- The lower half of a sensor housing on a robot's deck. It lifts the lid, which carries a laser scanner of about 1.4 kg and a pillar, and encloses their cable.
- Datum: the deck's top and the housing's centre.
- Lid: its underside lies 26 mm above the deck. Outline 360 × 156 mm with 36 mm corners.
- Six M4 × 40 screws pass from the lid to threads in the deck, at x = −135, 0 and 135 and y = ±73. Their heads bear 32 mm above the deck.
- The cable comes up at the centre through a grommet 35 mm across, which stands 2 mm proud of the deck.
- Indoors, with dust and drips.
- 60 a year, and customers may ask for other scanners.

At 60 a year, with a scanner that may change, an injection mould would not pay. The tray is printed in PA12 powder and painted.

It is an open box, 26 mm high, that follows the lid's outline, with a 3 mm floor and 3.5 mm walls. The screws would pull such thin walls out of shape, so each one passes through a solid 12 mm column from deck to lid. The columns take the clamping force and the scanner's weight. They merge with the long walls and show outside as ribs 1 mm proud, because the screws lie only 5 mm from the edge.

A 42 mm hole in the floor clears the grommet's rim by 3.5 mm all round, so the tray sits flat on the deck. The rest of the inside is free for a loop of cable. The upper edge has a 1 mm chamfer. Each long side has a shallow upright groove with a small tab on either side of it.

The model, in build123d:

```python
"""Pedestal tray."""

from build123d import *

PEDESTAL = (360, 156, 60)
PEDESTAL_SPLIT = 26
TRAY_SEAM = 88
DECK_WAY = 30
THREADS = {3: (0.5, 3.4, 5.5), 4: (0.7, 4.5, 7), 5: (0.8, 5.5, 8.5), 6: (1, 6.6, 10), 8: (1.25, 9, 13), 10: (1.5, 11, 16)}


def outline(*corners):
    """Half section of a turned piece, from corners (diameter, z) or (diameter, z, chamfer)."""
    spots, points = [Vector(c[0] / 2, 0, c[1]) for c in corners], []
    for k, (corner, spot) in enumerate(zip(corners, spots)):
        near = (spots[k - 1], spots[(k + 1) % len(spots)])
        points += [spot + (other - spot).normalized() * corner[2] for other in near] if len(corner) > 2 else [spot]
    return Face(Wire.make_polygon(points))


def hole(places, *corners):
    """Cuts a hole of this section at each place, down its z."""
    with Locations(*places):
        add(Solid.revolve(outline((0, corners[0][1]), *corners), 360, Axis.Z), mode=Mode.SUBTRACT)


def drilled(places, across, depth):
    hole(places, (across, 0), (across, -depth), (0, -depth))


def cleared(places, thread, depth):
    drilled(places, THREADS[thread][1], depth)


def rounded(x, y, radius, z=0):
    with BuildSketch(Plane.XY.offset(z)) as sketch:
        RectangleRounded(x, y, radius)
    return sketch.sketch


def pedestal_screws(z):
    return [Pos(x, side * (PEDESTAL[1] / 2 - 5), z) for x in (-135, 0, 135) for side in (-1, 1)]


with BuildPart() as tray:
    extrude(rounded(PEDESTAL[0], PEDESTAL[1], 36), amount=PEDESTAL_SPLIT)
    chamfer(tray.edges().group_by(Axis.Z)[-1], 1)
    extrude(rounded(PEDESTAL[0] - 7, PEDESTAL[1] - 7, 32.5, 3), amount=PEDESTAL_SPLIT, mode=Mode.SUBTRACT)
    with Locations(*pedestal_screws(PEDESTAL_SPLIT / 2)):
        Cylinder(6, PEDESTAL_SPLIT)
    for side in (-1, 1):    # a seam, and a tab to either side of it
        with Locations((TRAY_SEAM, side * PEDESTAL[1] / 2, 0)):
            Box(1.5, 2, 2 * PEDESTAL_SPLIT, mode=Mode.SUBTRACT)
            with Locations(*[(x, 0, PEDESTAL_SPLIT - 5) for x in (-15, 15)]):
                Box(5, 4, 8)
    cleared(pedestal_screws(PEDESTAL_SPLIT), 4, PEDESTAL_SPLIT)
    drilled([Pos(0, 0, 3)], DECK_WAY + 12, 3)

result = tray.part
```
